Design the piece that ties mast and legs together at the base of an upright string instrument. Origin: the string's axis, y backwards, z = 0 at the underside of the legs.

1. Two flat legs, 100 mm wide, lie above z = 0. Their centre lines run from (±345, -147) to meet at (0, 384). They are welded to this piece.
2. The mast, 50.8 mm square tube with 5 mm corners, passes through at (0, 255) and is welded in.
3. The string's pull bends the mast; allow 1.6 kN in this piece's plane.
4. A plate lies on top, held by M6 screws at (±76, 126).
5. Two M12 posts pass through at (±72, 77), with 18 mm nuts underneath.
6. Lamps with M4 studs hang below at (±120, 165).
7. A screw with a 10 mm head at (0, 218), 90 mm lower, is tightened from above. Cables use the same way later, in a grommet for a 20 mm hole.
8. One a year, unpainted.

The main load lies in the plane of the legs, which suits a flat plate welded to their undersides. It is 304, 6.35 mm thick, laser-cut; the M6 and M4 threads are drilled and tapped afterwards.

The sides follow the legs' centre lines, so the plate laps half of each leg and leaves a ledge for welding. The mast's opening is 51.5 mm square, 0.35 mm clear all round. Square tube can be a few tenths of a millimetre over its nominal width, and an opening of 51 mm would take only 0.2 mm. This one takes a tube that is 0.5 mm over, with 0.1 mm left on each side. Its corners have a radius of 4 mm, so that a tube with corners a little sharper than 5 mm enters too. A tube of true size has play here: shims centre it until it is tacked, and the weld fills the gap, which is 0.9 mm at the corners. The legs run into the mast's rear corners, and their designer is asked to notch them with the same clearance and radius.

The front edge is an arc of 250 mm radius. At the M12 posts that arc runs at y = 74.6, and their 13 mm holes would break through it. Two round ears of 16 mm radius close the edge there and give each nut a full seat.

A 20 mm port at y = 214 lets the lower screw and its key through, and then takes the cable grommet. The outer edge gets a 0.3 mm chamfer, since hands reach it.

The model, in CadQuery:

```python
"""Gusset. Here z = 0 is the plate's underside; its top, at z = 6.35, meets the underside of the legs, which is the brief's z = 0."""

import math
import cadquery as cq

T_PLATE = 6.35
MAST_W = 50.8
TUBE_R = 5
CLEAR = {3: 3.4, 4: 4.5, 5: 5.5, 6: 6.6, 8: 9, 12: 13}
EDGE_BREAK = 0.3
LEG_TIP = (345, -147)
LEG_ANGLE = 33
APEX_Y = LEG_TIP[1] + LEG_TIP[0] / math.tan(math.radians(LEG_ANGLE))
GUSSET_R, GUSSET_FRONT, GUSSET_REAR, GUSSET_PORT = 250, 64, 330, 214
GUSSET_EAR = 16  # radius of the seat under each upright
WELD_GAP = 0.35  # on each side of a mast of true width; one that is 0.5 over still has 0.1
MAST_Y = 255
HORN_BOLT = (76, 126)
SPOT_AT = (120, 165)
UPRIGHT_X = 72
AXLE_Y = 77
PORT_D = 20
SIDES = (-1, 1)


def both_sides(x, y):
    """The point and its mirror image on the other side of the middle."""
    return [(s * x, y) for s in SIDES]


def leg_edge(offset, y):
    """The point at y on a line along the right leg, so far outside its middle."""
    angle = math.radians(LEG_ANGLE)
    return (APEX_Y - y) * math.tan(angle) + offset / math.cos(angle), y


(x0, y0), (x1, y1) = leg_edge(0, GUSSET_FRONT), leg_edge(0, GUSSET_REAR)

disc = (
    cq.Workplane("XY")
    .center(0, GUSSET_FRONT + GUSSET_R)
    .circle(GUSSET_R)
    .extrude(T_PLATE)
    .faces("|Z")
    .edges()
    .chamfer(EDGE_BREAK)
)
ears = (
    cq.Workplane("XY")
    .center(-UPRIGHT_X, AXLE_Y)
    .circle(GUSSET_EAR)
    .extrude(T_PLATE)
    .faces("|Z")
    .edges()
    .chamfer(EDGE_BREAK)
    .mirror("YZ", union=True)
)
mast = (
    cq.Workplane("XY")
    .center(0, MAST_Y)
    .rect(MAST_W + 2 * WELD_GAP, MAST_W + 2 * WELD_GAP)
    .extrude(T_PLATE)
    .edges("|Z")
    .fillet(TUBE_R - 1)  # clears a tube with sharper corners
)

gusset = (
    cq.Workplane("XY")
    .polyline([(-x0, y0 - 1), (x0, y0 - 1), (x1, y1), (-x1, y1)])
    .close()
    .extrude(T_PLATE)
    .faces("|Z")
    .edges()
    .chamfer(EDGE_BREAK)
    .intersect(disc)
    .union(ears)
    .cut(mast)
)

result = (
    gusset.faces(">Z")
    .workplane(origin=(0, 0, T_PLATE))
    .pushPoints(both_sides(UPRIGHT_X, AXLE_Y))
    .hole(CLEAR[12])
    .pushPoints([(0, GUSSET_PORT)])
    .hole(PORT_D)  # way for the lower screw and its key, then for the lamps' cables
    .pushPoints(both_sides(*HORN_BOLT))
    .hole(6)
    .pushPoints(both_sides(*SPOT_AT))
    .hole(4)
)
```
